Design the holder for a corner lidar on a driverless bus; 80 a year of this hand. The datum is the centre of the lidar's base. The lidar is 103 mm across, 72 high and weighs 0.83 kg. It has two M6 threads in its base: one 25 forward and 25 inboard, the other 25 rearward and 25 outboard. It needs a free view all round except the quarter that faces rearward and inboard, and a roof against rain and twigs.

A steel plate in the body, its face 84 inboard, has two M6 threads 99 rearward, at heights of -12 and +101. The plastic skin, with a 2 mm shield on it, lies about 26 outboard of that plate, curves round the corner, and must not be squeezed; it has 16 mm holes at the screws. The cable enters through another, 102 rearward and 38 up. Potholes shake it with 5 g, outdoors.

Shelf, roof and post wrap round the lidar and fit a double-curved corner, which no simple tool would release. I print it in PA12 powder.

All three are 4 mm shells, open below so that water and loose powder fall out. The shelf reaches 60 mm from the lidar's centre, 8.5 past its edge. The roof starts 10 mm above its top. The post stands wholly in the rearward, inboard quarter, so the rest of the view is free.

Two 15 mm bosses pass through the skin's 16 mm holes and stand on the steel plate, to keep the screws from squeezing the skin. A print strays by about 0.3 mm, so a back wall only 0.1 mm off the shield could touch it before the bosses reach the plate. The wall therefore clears the shield by 2.1 mm, and so does all else that is cut to the shield: the blocks round the bosses and the edges of shelf, roof and post. Soft foam tape goes in the gap round the holes. The bosses' 9.3 mm bores take steel sleeves, because nylon creeps under a tight screw. At 5 g the lidar and the bracket, about 1.3 kg together, pull with 64 N. Downward, 84 mm out and with screws 113 mm apart, that is a pull of 48 N on a screw. Sideways is worse: the lidar sits 99 mm ahead of both screws, and only the bosses' radius of 7.5 mm holds against that. 64 x 99 / 7.5 / 2 is 422 N, and with half of the 64 N about 450 N on a screw. An M6 screw of class 8.8 bears 11 kN.

The lidar's own screws pass through 12 mm thick pads in the shelf. They have no sleeves, and the nylon creeps there too, so each gets an 18 mm washer and thread lock. A 16 mm hole takes the cable through the back wall, just rearward of the post.

The part in CadQuery (millimetres):

```python
"""Right lidar bracket.

The origin is the middle of the bus at road level; x points rearward, y to the right and z up.
The brief's datum, the centre of the lidar's base, lies at (-2192, 1098, 1092); LIDAR_AT is its mirror image on the left.
"""

import math
import cadquery as cq

BOND = 0.1
HALF_WIDTH, WAIST, SIDE_R = 1062, 1130, 12000
ROOF, ROOF_R, EAVE_R, EAVE_END_R = 2612, 12000, 175, 125
MODULE = 1600  # the end modules begin here
TAPER_R, TAPER_RUN, CORNER_R, CORNER_ANGLE = 5000, 500, 230, 48  # the end in plan
DROP_R, DROP_ANGLE = 1200, 20  # the roof falls to the screen
NOSE_R, NOSE_X, NOSE_Z = 11000, -2225, 1220  # the dome of the screen and its foremost point
EDGE_R = 42
LIDAR_AT = (-2192, -1098, 1092)
LIDAR_H = 72
LOOM_HOLE = 16
SIDE = "XZ"  # sketches in x and z
FRONT = "YZ"  # sketches in y and z


def sin(angle):
    return math.sin(math.radians(angle))


def cos(angle):
    return math.cos(math.radians(angle))


def tan(angle):
    return math.tan(math.radians(angle))


def outline(*corners):
    """A flat wire through corners (u, v), or (u, v, radius) where they are rounded."""
    face = cq.Face.makeFromWires(cq.Wire.makePolygon([cq.Vector(*c[:2]) for c in corners], close=True))
    for corner in corners:
        if corner[2:]:
            at = cq.Vector(*corner[:2])
            nearest = min(face.Vertices(), key=lambda vertex: (vertex.Center() - at).Length)
            face = face.fillet2D(corner[2], [nearest])
    return face.outerWire()


def prism(wire, low, top):
    """The outline, drawn upward from low to top."""
    base = wire.moved(cq.Location(cq.Vector(0, 0, low)))
    return cq.Workplane(obj=cq.Solid.extrudeLinear(base, [], cq.Vector(0, 0, top - low)))


def block(x, y, z):
    """A box between pairs of coordinates."""
    return cq.Workplane("XY").box(x[1] - x[0], y[1] - y[0], z[1] - z[0], centered=False).translate((x[0], y[0], z[0]))


def taper(run):
    """How far the side has drawn in at a run past the module joint, and its angle there."""
    first = math.degrees(math.asin(min(run, TAPER_RUN) / TAPER_R))
    second = math.degrees(math.asin(min(sin(first) + max(run - TAPER_RUN, 0) / CORNER_R, sin(CORNER_ANGLE))))
    rest = max(run - TAPER_RUN - CORNER_R * (sin(second) - sin(first)), 0)
    return TAPER_R * (1 - cos(first)) + CORNER_R * (cos(first) - cos(second)) + rest * tan(second), second


def drop(run):
    """How far the roof has fallen at a run past the module joint, and its angle there."""
    angle = min(math.degrees(math.asin(run / DROP_R)), DROP_ANGLE)
    return DROP_R * (1 - cos(angle)) + (run - DROP_R * sin(angle)) * tan(angle), angle


def arcs(run, depth):
    """Side, eave and roof of a cross section: centres, radii and the two angles at which they meet."""
    (inset, slant), (fall, pitch) = taper(run), drop(run)
    side, roof = cq.Vector(HALF_WIDTH - inset - SIDE_R, WAIST), cq.Vector(0, ROOF - fall - ROOF_R)
    r_side, r_roof = SIDE_R - depth / cos(slant), ROOF_R - depth / cos(pitch)
    r_eave = EAVE_R - (EAVE_R - EAVE_END_R) * (run / 600) ** 2 - depth * (1 / cos(slant) + 1 / cos(pitch)) / 2
    a, b, between = r_side - r_eave, r_roof - r_eave, roof - side
    low = math.degrees(math.atan2(between.y, between.x) + math.acos((a * a + between.Length ** 2 - b * b) / (2 * a * between.Length)))
    eave = side + cq.Vector(cos(low), sin(low)) * a
    high = math.degrees(math.atan2(eave.y - roof.y, eave.x))
    return (side, r_side), (eave, r_eave), (roof, r_roof), low, high


def cross_section(run, depth):
    (side, r_side), (eave, r_eave), (roof, r_roof), low, high = arcs(run, depth)

    def on(centre, r, angle):
        return centre.x + r * cos(angle), centre.y + r * sin(angle)

    foot = math.degrees(math.asin((80 - WAIST) / r_side))
    right = [on(side, r_side, foot), on(side, r_side, 0), on(side, r_side, low), on(eave, r_eave, (low + high) / 2), on(roof, r_roof, high)]
    points = [*right, on(roof, r_roof, 90), *[(-u, v) for u, v in reversed(right)]]
    section = cq.Workplane(FRONT, origin=(-MODULE - run, 0, 0)).moveTo(*points[0])
    for k in range(0, 10, 2):
        section = section.threePointArc(points[k + 1], points[k + 2])
    return section.close().val()


def hull(depth):
    """The end module's sides and roof, before the nose is cut."""
    return cq.Workplane(obj=cq.Solid.makeLoft([cross_section(run, depth) for run in range(0, 841, 30)]))


def end_body(depth):
    """The end module's left front corner, around the lidar."""
    dome = cq.Workplane("XY", origin=(NOSE_X + NOSE_R, 0, NOSE_Z)).sphere(NOSE_R - depth)
    return (
        hull(depth)
        .intersect(block((-2400, -1700), (-1200, -800), (900, 1400)))
        .intersect(dome)
        .edges(cq.selectors.NearestToPointSelector(LIDAR_AT))  # where the screen meets the side
        .fillet(EDGE_R - depth)
    )


LIDAR_LEAD = (-2090, 1130)  # x, z of the corner lidar's cable hole
LIDAR_STUDS = [(-2093, 1080), (-2093, 1193)]  # x, z of the screws that hold its bracket to the steel plate
SLEEVE_HOLE = 9.3
SLEEVE_FLANGE_D = 13
LIDAR_SCREWS = [(-25, 25), (25, -25)]
SHELF_T, SHELF_SKIRT = 12, 24
SHIELD_T = 2
BRACKET_WALL, LIDAR_PLATE_Y, STUD_GRIP = 4, 1014, 36
BRACKET_BACK = BOND + SHIELD_T + 2.1  # from the skin to the back wall: 2.1 clear of the shield, so that the bosses reach the plate first


def through_side(d, points, start=700, end=1200):
    """Round bars across the left side, from start to end outward of the middle."""
    return cq.Workplane(SIDE, origin=(0, -start, 0)).pushPoints(points).circle(d / 2).extrude(end - start)


def make_left_lidar_bracket():
    x, y, z = LIDAR_AT
    shelf = outline((x - 60, y - 60, 50), (x + 62, y - 60, 30), (x + 125, y + 85), (x + 18, y + 118), (x - 60, y + 40, 45))
    post = outline((x + 70, y + 22), (x + 120, y + 85), (x + 22, y + 112), (x + 4, y + 76), (x + 40, y + 58))
    screws = [(x + u, y + v) for u, v in LIDAR_SCREWS]
    screw_plane = cq.Workplane("XY", origin=(0, 0, z - SHELF_T))

    # shelf, hood and post are shells, open below
    shells = [(shelf, z - SHELF_SKIRT, z), (shelf, z + LIDAR_H + 10, z + LIDAR_H + 48), (post, z - SHELF_SKIRT, z + LIDAR_H + 48)]
    part = cq.Workplane("XY")
    for wire, low, top in shells:
        part = part.add(prism(wire, low, top))
    part = part.combine()
    for wire, low, top in shells:
        part = part.cut(prism(wire.offset2D(-BRACKET_WALL, "intersection")[0], low, top - BRACKET_WALL))

    part = part.union(screw_plane.pushPoints(screws).circle(18 / 2).extrude(SHELF_T))
    part = part.union(cq.Workplane(SIDE, origin=(0, -LIDAR_PLATE_Y, 0)).pushPoints(LIDAR_STUDS).rect(22, 24).extrude(STUD_GRIP + 6))

    # the back wall follows the skin
    inner = end_body(-BRACKET_BACK)
    back = (
        end_body(-BRACKET_BACK - BRACKET_WALL)
        .intersect(block((x + 14, x + 128), (-1200, -940), (z - SHELF_SKIRT - 1, z + LIDAR_H + 49)))
        .cut(inner)
    )
    part = part.cut(inner).union(back)
    part = part.cut(screw_plane.pushPoints(screws).circle(6.6 / 2).extrude(SHELF_T))

    # two bosses reach through the skin and stand on the steel plate
    part = part.union(through_side(LOOM_HOLE - 1, LIDAR_STUDS, LIDAR_PLATE_Y, LIDAR_PLATE_Y + STUD_GRIP))
    part = part.cut(through_side(SLEEVE_HOLE, LIDAR_STUDS))
    part = part.cut(through_side(SLEEVE_FLANGE_D + 1, LIDAR_STUDS, LIDAR_PLATE_Y + STUD_GRIP))
    return part.cut(through_side(LOOM_HOLE, [LIDAR_LEAD]))


def make_right_lidar_bracket():
    return make_left_lidar_bracket().mirror("XZ")


result = make_right_lidar_bracket()
```
